The case of a drone's slide-on battery is also the foot on which the 1.5 kg aircraft lands. In mm, x forward and z up from the ground, it takes a stack of pouch cells 122 long, 50 wide and 30 high on 1.5 of foam, which may swell by a tenth in height; behind them, at x -99, a board 44 wide stands from z 41 to 82 on two ST2.2 screws at y ±18, z 60, and its 22 x 8 plug looks forward at z 60 through a face at x -92.3, with two 8 x 3 magnets at y ±12, z 78. A cap closes it at x -101, and it hangs on two rails from x -78 to 24 under a belly at z 48: stems at y ±14.5 widening to ±15.3, toes at ±17 widening to ±17.8, their tops rising from z 44.7 to 45.6, their feet at z 42.3. Above the toes, and as wide, each rail has a ledge that falls from z 47.8 to 47.0; with these the body stands on the pack's lips. Make 2,000 a year.

Lithium cells ask for a flame-retardant plastic, so the case is moulded in PC-ABS V0 with 1.3 mm walls. It is drawn off one long core from its open rear end, where the cells go in and the cap is welded on. Half a degree of draft over that length narrows the inside to 51.8 x 34.7 mm at the front. Cells and foam take 50 x 31.5, which leaves 3.2 mm for swelling.

The rail track runs along the top and is open in front. Its lips follow the same draft, so they are loose on the rails until the pack is nearly home, and they are flared at the mouth. The price is that they thin from 3.1 mm at the rear to 1.1 mm at x 24; they carry the pack in flight and the rest of the aircraft on the ground, spread along the rails.

At the rear the case rises to z 88, to hold board, plug and magnets against the body's tail. Two slides hollow the shoulders beside the track, where nothing needs the room.

The model, in CadQuery:

```python
"""Battery case."""

import math
import cadquery as cq

DRAFT = 1  # degrees
SHELL = 1.3  # wall of the case
TAPPING_PILOT = 1.7
GLUE_GAP = 0.2  # on the diameter
SIDES = (1, -1)  # left, right
TAIL_X = -92
SILL_Z = 56
PLUG_W = 22
PLUG_H = 8
PLUG_Z = SILL_Z + PLUG_H / 2
RAIL_X = (-78, 24)
RAIL_GATHER = 2
PACK_X, PACK_SEAM, PACK_STEP = (-106, 28), -101, TAIL_X - 0.3
PACK_HALF, PACK_SHOULDER, PACK_TOP, PACK_TAIL_Z, PACK_DRAFT = 28.3, 39.5, 47.8, 88, 0.5
TRACK_Y = (17, 19.4)
LIP_Y = 14.5
LIP_Z = 44.5
CHEEK_X = (-4, 3)  # where its sides rise to the body
MAGNET_D, MAGNET_T, MAGNET_Y, MAGNET_Z = 8, 3, 12, 78
BMS_X = -99
BMS_SCREWS = [(s * 18, PLUG_Z) for s in SIDES]


def slope(depth, degrees=DRAFT):
    return depth * math.tan(math.radians(degrees))


def both_sides(half):
    """A symmetric run of corners from those with a positive first figure."""
    return [*half, *[(-y, z) for y, z in reversed(half)]]


def across(x):
    """Sketches in y and z."""
    return cq.Workplane("YZ", origin=(x, 0, 0))


def panel(x, ys, zs, foot_r, top_r, inset=0):
    """A rectangle with round corners, drawn in by the inset."""
    y0, y1 = ys[0] + inset, ys[1] - inset
    z0, z1 = zs[0] + inset, zs[1] - inset
    f, t = foot_r - inset, top_r - inset
    return (
        across(x)
        .moveTo(y0 + f, z0)
        .lineTo(y1 - f, z0)
        .tangentArcPoint((f, f))
        .lineTo(y1, z1 - t)
        .tangentArcPoint((-t, t))
        .lineTo(y0 + t, z1)
        .tangentArcPoint((-t, -t))
        .lineTo(y0, z0 + f)
        .tangentArcPoint((f, -f))
        .close()
        .val()
    )


def loft(sections):
    return cq.Workplane(obj=cq.Solid.makeLoft(sections, True))


def posts(x, places, d, length):
    """Round bosses that start at x, run towards the tail and narrow by the draft."""
    post = cq.Solid.makeCone(d / 2, d / 2 - slope(length), length, cq.Vector(0, 0, 0), cq.Vector(0, 0, -1))
    return across(x).pushPoints(places).eachpoint(lambda loc: post.moved(loc), True)


def holes(x, places, d, depth):
    return across(x).pushPoints(places).circle(d / 2).extrude(depth)


def pack_taper(x):
    """How much the battery case has drawn in at x."""
    return slope(x - PACK_SEAM, PACK_DRAFT)


def pack_body(end, inset=0, top=PACK_TAIL_Z, top_r=7, foot_r=2.5):
    """The tapered case, or the room in it, from the seam to its end."""
    return loft([
        panel(x, (-PACK_HALF, PACK_HALF), (0, top), foot_r, top_r, inset + pack_taper(x))
        for x in (PACK_SEAM, end)
    ])


def pack_room():
    low = pack_body(PACK_X[1] - SHELL, SHELL, PACK_SHOULDER, 2.5)
    return low.union(pack_body(PACK_STEP - SHELL, SHELL))


def track_section(x, flare=0):
    t = pack_taper(x)
    lip = LIP_Y + t + flare
    corners = both_sides([
        (TRACK_Y[0] + t, PACK_SHOULDER - t),
        (TRACK_Y[0] + t, LIP_Z + t),
        (lip, LIP_Z + t),
        (lip, PACK_TOP + 1),
    ])
    return across(x).polyline(corners).close().val()


def pack_recess(side):
    """The hollow along the pack's shoulder, behind its cheeks."""
    sections = []
    for y, draw in ((TRACK_Y[1], 0.5), (PACK_HALF + 1, 0)):
        corners = [
            (PACK_STEP + draw, PACK_SHOULDER + draw),
            (CHEEK_X[0] - draw, PACK_SHOULDER + draw),
            (CHEEK_X[1] + 1 - draw, PACK_TOP + 1.4),
            (PACK_STEP + draw, PACK_TOP + 1.4),
        ]
        sections.append(cq.Workplane("XZ", origin=(0, side * y, 0)).polyline(corners).close().val())
    return loft(sections)


front, face = PACK_X[1], PACK_STEP - SHELL
magnets = [(s * MAGNET_Y, MAGNET_Z) for s in SIDES]

part = pack_body(front)
above = [
    (PACK_STEP, PACK_TOP - pack_taper(PACK_STEP)),
    (front, PACK_TOP - pack_taper(front)),
    (front, PACK_TAIL_Z),
    (PACK_STEP, PACK_TAIL_Z),
]
part = part.cut(cq.Workplane("XZ").polyline(above).close().extrude(PACK_HALF, both=True))
part = part.cut(loft([track_section(PACK_STEP), track_section(RAIL_X[1]), track_section(front, RAIL_GATHER)]))

ramp = [
    (CHEEK_X[0] - 0.6, PACK_SHOULDER - 2),
    (front, PACK_SHOULDER - 2),
    (front, PACK_TOP + 4),
    (CHEEK_X[1] + 5, PACK_TOP + 4),
]
for s in SIDES:
    part = part.cut(pack_recess(s))
    cheek = sorted((s * TRACK_Y[1], s * (PACK_HALF - pack_taper(front) - SHELL)))
    hollow = loft([
        panel(x, cheek, (PACK_SHOULDER - pack_taper(front), PACK_TOP + 3), 0.8, 0.8, slope(front - x, PACK_DRAFT))
        for x in (front, CHEEK_X[0] + 2)
    ])
    hollow = hollow.intersect(cq.Workplane("XZ").polyline(ramp).close().extrude(PACK_HALF, both=True))
    part = part.cut(hollow)

part = (
    part.cut(pack_room())
    .union(posts(face, magnets, MAGNET_D + 2.4, MAGNET_T + 1 - SHELL))
    .cut(holes(PACK_STEP, magnets, MAGNET_D + GLUE_GAP, -MAGNET_T))
    .union(posts(face, BMS_SCREWS, 4.6, face - BMS_X))
    .cut(holes(BMS_X, BMS_SCREWS, TAPPING_PILOT, 5.8))
)

plug = (
    cq.Workplane("YZ", origin=(PACK_STEP, 0, PLUG_Z))
    .rect(PLUG_W + 0.3, PLUG_H + 0.3)
    .extrude(-SHELL)
    .edges("|X")
    .fillet(0.6)
)
result = part.cut(plug)
```
